The brush tray of a floor robot swings on two plastic pivots, each 4.1 mm thick, which are laid from below into open slots in the chassis. This part closes one slot. The chassis offers a flat seat with a pilot hole for a 2.2 mm screw; the pivot's axis lies 13.5 mm from the hole and 2.1 mm above the seat, and the slot is 4.35 mm wide. Round the seat, a strip 7 mm wide is free, from 4.3 mm behind the hole to 17.8 mm ahead of it, except that from 9.5 mm ahead of the hole the tray's side stands 3.36 mm from the strip's middle. Below the seat, 3.2 mm are free for part and screw head. Half the tray's weight, at ten times gravity in a knock, is 12 N. The place gets damp. 600,000 are needed yearly.

With 3.2 mm of height and a screw head of 1.8 mm, only a thin plate fits. I use 1.2 mm stainless sheet, which doesn't rust beside a mop and comes finished from one compound die.

The plate is a cantilever from the screw's head. At the head's edge the moment is 12 N x 11.4 mm = 137 N mm, and a section 5.6 mm wide gives 137 / 1.34 = 102 MPa, well below the steel's yield. A plastic plate that thin would bend away from the pivot.

It reaches 17.5 mm from the hole and so spans the slot and laps 1.8 mm under its far edge, which carries none of the load. The pivot keeps 0.05 mm of play above it. The pivot pushes straight down and doesn't turn the plate, so one screw in a 2.5 mm hole is enough to carry it. But driving that screw can turn the plate, and one 6.4 mm wide would clear the tray's side by only 0.16 mm, of which the hole's play can take 0.15 mm: the tray might bind. So the plate is 5.6 mm wide, which leaves 0.56 mm, and a fixture holds it square within 1 degree while its screw is driven. That degree takes 0.3 mm at the plate's tip; with the hole's play taken up as well, 0.1 mm stays free. All corners have a 1 mm radius, and both faces are alike, so it can't be fitted upside down.

The model, in build123d:

```python
"""Pivot keeper."""

import math
from functools import cache
from build123d import *

SIDES = (1, -1)  # left, right
DRAFT = 0.6
BIG, SMALL = 2.9, 2.2  # thread-forming screws
CLEAR = {BIG: 3.2, SMALL: 2.5}
TRAY_PIVOT = (-6, 18.3)
KEEPER_SCREWS = [(-19.5, s * 98.3) for s in SIDES]
PLATE_T = 1.2


def outline(points, r=0, grow=0):
    """A polygon, grown by so much, with its corners rounded: r for all, or a point's third number."""
    flat = [Vector(*p[:2]) for p in points]
    hand = math.copysign(1, sum(a.cross(b).Z for a, b in zip(flat, flat[1:] + flat[:1])))
    normals = [(b - a).normalized().cross(Vector(0, 0, hand)) for a, b in zip(flat, flat[1:] + flat[:1])]
    corners = [p + (a + b) * (grow / (1 + a.dot(b))) for p, a, b in zip(flat, normals[-1:] + normals, normals)]
    with BuildSketch() as sketch:
        Polygon(*corners[::int(hand)], align=None)
        for corner, point in zip(corners, points):
            if radius := point[2] if len(point) > 2 else r:
                fillet(sketch.vertices().sort_by_distance(corner)[0], radius)
    return sketch.sketch


def corners_of(x0, x1, y0, y1):
    return [(x0, y0), (x1, y0), (x1, y1), (x0, y1)]


def rect(x0, x1, y0, y1, r=0, grow=0):
    return outline(corners_of(x0, x1, y0, y1), r, grow)


PLANES = {"z": (Plane.XY, 1), "y": (Plane.XZ, -1), "x": (Plane.YZ, 1)}


def prisms(sketches, start, end, axis="z", draft=DRAFT, r=0):
    """Extrusions that have the sketch's size at start, and narrow toward end, where r rounds them."""
    plane, sign = PLANES[axis]
    solids = []
    for sketch in sketches if isinstance(sketches, list) else [sketches]:
        for face in sketch.faces():
            solid = Solid.extrude(face, (0, 0, sign * (end - start)))
            if draft:
                sides = [f for f in solid.faces() if f.bounding_box().size.Z > 0.01]
                solid = solid.draft(sides, Plane.XY, draft * math.copysign(1, sign * (end - start)))
            if r:
                solid = solid.fillet(r, max(solid.faces(), key=lambda f: abs(f.center().Z)).edges())
            solids.append(solid.moved(plane.location * Pos(0, 0, sign * start)))
    return solids


def pad(sketches, start, end, axis="z", draft=DRAFT, r=0):
    add(prisms(sketches, start, end, axis, draft, r))


def cones(places, d, start, end, axis="z", draft=DRAFT):
    plane, sign = PLANES[axis]
    length, way = abs(end - start), plane.z_dir * math.copysign(1, sign * (end - start))
    feet = [Plane(plane.from_local_coords((*at[:2], sign * start)), z_dir=way) for at in places]
    if not draft:
        return [Solid.make_cylinder(d / 2, length, foot) for foot in feet]
    return [Solid.make_cone(d / 2, d / 2 - length * math.tan(math.radians(draft)), length, foot) for foot in feet]


def holes(places, d, start, end, axis="z", draft=DRAFT):
    add(cones(places, d, start, end, axis, draft), mode=Mode.SUBTRACT)


@cache
def make_pivot_keeper():
    with BuildPart() as keeper:
        pad(rect(-4, TRAY_PIVOT[0] + 4 - KEEPER_SCREWS[0][0], -2.8, 2.8, 1), 0, PLATE_T, draft=0)  # narrow, to clear the tray's side; held square while it is screwed on
        holes([(0, 0)], CLEAR[SMALL], 0, PLATE_T, draft=0)
    return keeper.part


result = make_pivot_keeper()
```
